Each half of a bag gripper swings through 36° on a shaft that turns with it, about sixteen swings a minute, in dusty and sometimes damp air. Please design that shaft.

Along the axis, from its middle:
- three levers, 8 mm thick, at −96, 0 and +96 mm, to be fixed to the shaft; each has an M4 tapped hole aimed square at the axis
- four fixed bearers, 6 mm thick, at ±40 and ±104.2 mm
- an air cylinder's clevis, with 5 mm ears at −60 and −75 mm

Bearers and ears have 10 mm holes for plain bushes with a 1 mm wall. I will ream the levers to your diameter. The cylinder puts up to 295 N on its ears together; another puts as much on the lever at +96 mm, through a pin that it loads at +67.5 mm. Nothing may stand out past the deck's ends at ±130 mm. The shaft must draw out endwise. We need 1,000 a year.

The 10 mm holes less two 1 mm bush walls leave 8 mm. With 147 N on each ear between bearers 64.2 mm apart, the moment peaks at the outer ear: 126 N × 29.2 mm = 3,680 N mm. The other cylinder acts 28.5 mm to the inside of its lever, and so twists the lever too. If the shaft alone bore this, the moment beside the lever would be 169 N × 56 mm = 9,460 N mm. An 8 mm bar has a section modulus of 50.3 mm³, which gives 73 MPa at the ear and at most about 188 MPa at the lever. Stainless 304 yields at about 205 MPa, so it holds, and it needs no coating that would wear off in the bushes.

The shaft has one diameter from end to end, so it slides out through every bush and lever. Ground bar comes to size for the bushes; the shop only cuts it to length. I add no flats or grooves: M4 set screws in the levers bear on the plain surface. They may raise small burrs that make the shaft tight to draw out.

At 250 mm long, it stands 17.8 mm beyond each outer bearer and ends 5 mm inside the deck.

The part in CadQuery (millimetres):

```python
"""Pivot shaft."""

import cadquery as cq

shaft = 8
shaft_long = 250

result = (
    cq.Workplane("XY", origin=(0, 0, -shaft_long / 2))
    .circle(shaft / 2)
    .extrude(shaft_long)
)
```
